This piece closes the front of a barrow's bed and carries the tips of the fishing rods. It stands on two flat steel seats, level with each other and 515 mm apart between centres; each has a 6 mm opening under the piece's foot, through which a hollow foot can vent during welding. From the seats' top faces, rods must lie at least 200 mm up, near the middle, and must not roll to the sides. Boxes push forward on it with up to 300 N, at worst at its top. It is used outdoors in rain, and 8,000 are wanted a year.

One tube bent to a flattened M does both jobs: two uprights fence the load, and the top slopes down at 23 degrees to a dip for the rods. The dip's upper face is 229 mm above the seats. The shoulders rise 67 mm higher, which keeps the rods in the middle.

Pushed at the shoulders, 285 mm up, each foot carries 150 x 285 = 43 N m. S355 tube of 22 x 22 x 1 mm has a modulus of 535 mm³, so the stress is 80 MPa.

All three bends have a 70 mm centre-line radius, just over three times the tube's depth, and are drawn on one die. Straight lengths of about 144 mm between them leave room for the bender's clamp. The feet are cut square for welding to the seats. The openings there serve as vents, so the tube needs no holes.

The model, in FreeCAD:

```python
"""Front hoop."""

import math

import FreeCAD as App
import Part
from FreeCAD import Vector

LARGE = 25
TUBE = 22
WALL = 1
CORNER = 2
BEND_R = 70
BED_WIDTH = 540
SIDE_Y = (BED_WIDTH - LARGE) / 2
HOOP_DIP, HOOP_SLOPE = 212, 23


def tan(degrees):
    return math.tan(math.radians(degrees))


HOOP_PEAK = HOOP_DIP + SIDE_Y * tan(HOOP_SLOPE)


def rounded_square(size, radius):
    half = size / 2
    flat = half - radius
    mid = flat + radius * math.sqrt(0.5)
    side = Part.LineSegment(Vector(half, -flat, 0), Vector(half, flat, 0)).toShape()
    corner = Part.Arc(
        Vector(half, flat, 0), Vector(mid, mid, 0), Vector(flat, half, 0)
    ).toShape()
    edges = []
    for angle in (0, 90, 180, 270):
        for edge in (side, corner):
            edges.append(edge.rotated(Vector(0, 0, 0), Vector(0, 0, 1), angle))
    return Part.Wire(edges)


def tube_section(size, wall=WALL):
    inner = size - 2 * wall
    bore = rounded_square(inner, CORNER - wall)
    return rounded_square(size, CORNER), bore


# Distance from each corner of the path to the ends of its bend
peak_setback = BEND_R * tan((90 + HOOP_SLOPE) / 2)
dip_setback = BEND_R * tan(HOOP_SLOPE)

slope_x = math.cos(math.radians(HOOP_SLOPE))
slope_z = math.sin(math.radians(HOOP_SLOPE))

leg_top = HOOP_PEAK - peak_setback
peak_x = SIDE_Y - peak_setback * slope_x
peak_z = HOOP_PEAK - peak_setback * slope_z
dip_x = dip_setback * slope_x
dip_z = HOOP_DIP + dip_setback * slope_z

# Middle of each bend
half_turn = math.radians((90 + HOOP_SLOPE) / 2)
bend_x = SIDE_Y - BEND_R + BEND_R * math.cos(half_turn)
bend_z = leg_top + BEND_R * math.sin(half_turn)
dip_bottom = HOOP_DIP + BEND_R / slope_x - BEND_R

path = Part.Wire([
    Part.LineSegment(Vector(-SIDE_Y, 0, 0), Vector(-SIDE_Y, 0, leg_top)).toShape(),
    Part.Arc(
        Vector(-SIDE_Y, 0, leg_top), Vector(-bend_x, 0, bend_z), Vector(-peak_x, 0, peak_z)
    ).toShape(),
    Part.LineSegment(Vector(-peak_x, 0, peak_z), Vector(-dip_x, 0, dip_z)).toShape(),
    Part.Arc(
        Vector(-dip_x, 0, dip_z), Vector(0, 0, dip_bottom), Vector(dip_x, 0, dip_z)
    ).toShape(),
    Part.LineSegment(Vector(dip_x, 0, dip_z), Vector(peak_x, 0, peak_z)).toShape(),
    Part.Arc(
        Vector(peak_x, 0, peak_z), Vector(bend_x, 0, bend_z), Vector(SIDE_Y, 0, leg_top)
    ).toShape(),
    Part.LineSegment(Vector(SIDE_Y, 0, leg_top), Vector(SIDE_Y, 0, 0)).toShape(),
])

outside, inside = [
    path.makePipeShell([wire.translated(Vector(-SIDE_Y, 0, 0))], True, False, 1)
    for wire in tube_section(TUBE)
]

result = outside.cut(inside).removeSplitter()
Part.show(result)
```
